At the lower end of a pump shaft, something must clamp a ball bearing's inner ring against the shaft's shoulder. The shaft turns at 60,600 rpm.

Distances in mm below the ring's lower face:

- Shaft thread: M6 × 0.75, from 2 to 8, with a relief between thread and ring.
- Inner ring: 8 mm bore. The clamp must not touch the outer ring, 19 mm outside, or the cage.
- Fixed parts leave a round hole of 13 mm, closed 10 below the ring.
- The shaft is held from turning while this piece is tightened by hand tool, on the bench, before the fixed parts are put round it.
- It sits in low vacuum near bearing grease, at up to about 100 °C.
- It must not upset the shaft's balance.
- Number needed: 2,000 a year.

Balance and a square clamping face both ask for a turned piece, so this is a round nut in 303, which cuts cleanly and does not rust.

It is 11 mm across. That covers the inner ring from its 8 mm bore outward by 1.5 mm and leaves 1 mm all round in the 13 mm hole. 

Two opposite flats, 9 mm across and 3 mm high, take a thin spanner at the free end. Being opposite, they keep the nut balanced. The other 4 mm stay fully round against the ring.

The nut is 7 mm long, so it overlaps the shaft's thread by 5 mm and ends 3 mm above the closed end of the hole. Thread lock holds it.

The part in FreeCAD (millimetres):

```python
"""Shaft nut. z = 0 is its free end, 7 below the ring's lower face; z rises toward the ring."""

import FreeCAD as App
import Part
from FreeCAD import Vector

LOWER_SHOULDER_R = 5.5
NUT_THREAD = 6
NUT_H = 7
NUT_FLATS = 9
NUT_FLAT_H = 3


def ring(inner, outer, low, high):
    base = Vector(0, 0, low)
    body = Part.makeCylinder(outer, high - low, base)
    return body.cut(Part.makeCylinder(inner, high - low, base))


nut = ring(NUT_THREAD / 2, LOWER_SHOULDER_R, 0, NUT_H)
for x in (NUT_FLATS / 2, -NUT_FLATS * 3 / 2):
    nut = nut.cut(Part.makeBox(NUT_FLATS, NUT_FLATS, NUT_FLAT_H, Vector(x, -NUT_FLATS / 2, 0)))

result = nut.removeSplitter()
Part.show(result)
```
